Sheet for the two middle packs of a motor's rotor core. Each pack is 24 mm long and welded along its outside. Angles are from the middle of the shaft's key.

- Shaft seat 30.07 mm, with a key 8 mm wide whose top is 18 mm from the axis.
- Six magnets per pack: inner radius 31.5 mm, 50° wide, 3 mm thick. In one pack their middles lie at 32.5°, 92.5° and so on; in the other, 2.5° to the other side of 30°, 90° and so on. Each must be located within about 0.1 mm. A band is wound over them.
- Torque 30 Nm; 6,000 rpm; the field turns with the rotor.
- Low inertia matters.
- 192,000 a year.

At 192,000 sheets a year a progressive die is the obvious tool, in 0.5 mm M400-50A. One shape serves both packs: its ribs stand 2.5° from the key, and turning the sheet over puts them 2.5° the other way.

The ribs lie between the magnets. They are 5.3 mm wide in a gap of about 5.5 mm, which locates each magnet by about 0.1 mm a side. They rise only 0.8 mm, well below the band. A 1 mm radius groove in each rib's top takes the weld seam, so no bead touches a magnet.

Six 11.5 mm holes on a 46.5 mm circle cut the inertia. They sit at 30° from the key and every 60° on, close to the middles of the poles, where the least flux runs round the core. The bore is 30.02 mm, a firm 0.05 mm press. The key notch is 8.04 mm wide and reaches 18.3 mm, clear of the key's top.

The model, in OpenSCAD:

```openscad
// Rotor lamination. For the two middle packs; turned over, it sets its poles as far the other way.

$fn = 192;

POLES = 6;
SHEET = 0.5;
// the shaft's seat is 0.07 over 30, for the aluminium balance rings at the core's ends;
// the sheets press on it by 0.05, to stay tight at the die's scatter
CORE_BORE = 30;
RING_TIGHT = 0.07;
CORE_TIGHT = 0.05;
CORE_D = 63;
// lightening holes
LIGHT_D = 11.5;
LIGHT_PCD = 46.5;
KEY_W = 8;
KEY_NOTCH = 18.3;
KEY_TURN = 30;  // from the key to the nearest lightening hole on each side
// each pack of the core carries a ring of magnets, a step further round than the last
PACKS = 4;
SKEW = 5;
PACK_TURNS = [for (k = [0 : PACKS - 1]) (k - (PACKS - 1) / 2) * SKEW];
// ribs between the poles place each magnet within 0.1; the pack's seams lie in their grooves
RIB_W = 5.3;
RIB_H = 0.8;
RIB_GROOVE_R = 1;
SEAT_D = CORE_BORE + RING_TIGHT;
turn = PACK_TURNS[2];

module polar(r, count, start) {
    for (i = [0 : count - 1])
        rotate(start + i * 360 / count)
            translate([r, 0])
                children();
}

linear_extrude(height = SHEET)
    difference() {
        union() {
            circle(d = CORE_D);
            polar(CORE_D / 2, POLES, turn)
                square([2 * RIB_H, RIB_W], center = true);
        }
        polar(CORE_D / 2 + RIB_H, POLES, turn)
            circle(r = RIB_GROOVE_R);
        circle(d = SEAT_D - CORE_TIGHT);
        translate([0, -(KEY_W + 0.04) / 2])
            square([KEY_NOTCH, KEY_W + 0.04]);
        polar(LIGHT_PCD / 2, POLES, KEY_TURN)
            circle(d = LIGHT_D);
    }
```
